What the hand holds on a winch's crank. It must spin freely on its bolt, so that it doesn't rub the palm.

Along the bolt, from the face of the crank arm:
- 0 to 93.5 mm: shank, 12 mm diameter
- 93.5 to 101.5 mm: neck, 14.1 mm diameter
- 101.5 to 107.5 mm: domed head, 18 mm diameter

Requirements:
- The head keeps the grip on, and the palm must not touch it.
- Room for a gloved hand, about 100 mm.
- Up to 220 N across the grip, in sun, rain and frost, without grease.
- 50,000 a year, at low cost.

Polypropylene runs dry on plated steel and doesn't rust, and at this volume a mould pays. It must be a black, UV-stabilised impact copolymer: plain polypropylene turns brittle in the sun, and the homopolymer in frost too. The shape follows from moulding.

Outside, the barrel is 112 mm long and falls from 29.5 mm in the middle to 24.5 mm at both ends. That fills the palm and gives draft both ways from a parting line at the widest ring.

A solid grip would have 8.6 mm of plastic round the bolt, slow to cool and prone to sinks. One core hollows it out instead and leaves a 4 mm floor and six ribs. The floor, with a 12.3 mm bore, runs on the shank. The core's 0.6 degree draft opens the ribs toward the head, where their tips run on the thicker neck with about 0.2 mm of clearance.

The rib ends, 100 mm from the floor's face, catch the head and leave 1.5 mm of end play. A 12 mm recess sinks the head about 5 mm below the rim.

CAD program (CadQuery, mm):

```python
"""Grip."""

from math import cos, radians, sin, tan
import cadquery as cq

grip_l, grip_mid_d, grip_end_d, grip_recess_d, grip_recess = 112, 29.5, 24.5, 21, 12
grip_hollow_d, grip_web, grip_rib, grip_draft = 20.7, 4, 1.4, 0.6
spindle_d = 12
spindle_neck_d = 14.1


def grip_outside():
    return (
        cq.Workplane("XZ")
        .polyline([(0, 0), (grip_end_d / 2, 0), (grip_mid_d / 2, grip_l / 2), (grip_end_d / 2, grip_l), (0, grip_l)])
        .close()
        .revolve(360, (0, 0, 0), (0, 1, 0))
        .faces("|Z")
        .edges()
        .fillet(0.8)
    )


def grip_core():
    """The grip's hollow. Its floor runs on the bolt's shank; six ribs run on the bolt's neck and seat its head."""
    bore, seat = spindle_d / 2 + 0.15, grip_l - grip_recess

    def section(z):
        taper = (seat - z) * tan(radians(grip_draft))
        rib_r = spindle_neck_d / 2 + 0.25 - taper + bore / 2
        sketch = cq.Sketch().circle(grip_hollow_d / 2 - taper)
        for angle in range(0, 360, 60):
            center = (rib_r * cos(radians(angle)), rib_r * sin(radians(angle)))
            sketch = sketch.push([center]).rect(bore, grip_rib + 2 * taper, angle=angle, mode="s").reset()
        return sketch.vertices().fillet(0.5).reset()

    core = (
        cq.Workplane("XY", origin=(0, 0, grip_web))
        .placeSketch(section(grip_web), section(seat).moved(cq.Location((0, 0, seat - grip_web))))
        .loft(ruled=True)
    )
    floor = cq.Solid.makeCone(bore, bore + 0.1, grip_web)
    recess = cq.Solid.makeCone(grip_hollow_d / 2, grip_recess_d / 2, grip_recess, cq.Vector(0, 0, seat))
    return core.union(cq.Workplane(obj=floor)).union(cq.Workplane(obj=recess))


result = grip_outside().cut(grip_core())
```
